Ten M12 screws of class 12.9, on a 104 mm circle, hold a robot's cast-aluminium arm to its shoulder reducer by friction alone, and each pulls with about 68 kN through an 18 mm head. A piece is needed between the heads and the casting, whose flat bearing face is 132 mm across and must not see more than 180 MPa; a grease nipple in the middle has to stay within reach. One goes into each robot, 1,500 a year.

Straight on the casting, an 18 mm head over a 13.5 mm hole bears on 111 mm², which is 610 MPa and would sink in until the screws went slack. Ten loose washers would help, but one ring can't be left out at a single screw.

At 5 mm thick the ring spreads each load at 45° to a circle of 28 mm. Cut off by the ring's 25 mm width, that leaves about 450 mm² and 150 MPa on the aluminium. The ring itself still has the 610 MPa under the heads, far above the yield of mild steel, so I take wear plate of 450 HB.

It comes hard from the mill and can be cut by laser, so no heat treatment follows to warp it. The outside is 129 mm, which drops into the 132 mm face with 1.5 mm to spare all round. The 79 mm window leaves the grease nipple open. Tumbling takes off the burrs that would hold the ring off its seat, and blackening is thin enough not to settle under load.

The part in CadQuery (millimetres):

```python
"""J2 clamp ring."""

import cadquery as cq

CLEARANCE = {3: 3.4, 4: 4.5, 5: 5.5, 6: 6.6, 8: 9, 10: 11, 12: 13.5}

ARM_HUB = 115
CLAMP_RING = 5

# The hard steel ring spreads the screws' preload over the aluminium hub.
count, diameter, d = 10, 104, 12  # output bolts
r, half = diameter / 2, d + 0.5

result = (
    cq.Workplane("XZ", origin=(0, ARM_HUB + CLAMP_RING, 0))
    .circle(r + half)
    .circle(r - half)
    .polarArray(r, 0, 360, count)
    .circle(CLEARANCE[d] / 2)
    .extrude(CLAMP_RING)
)
```
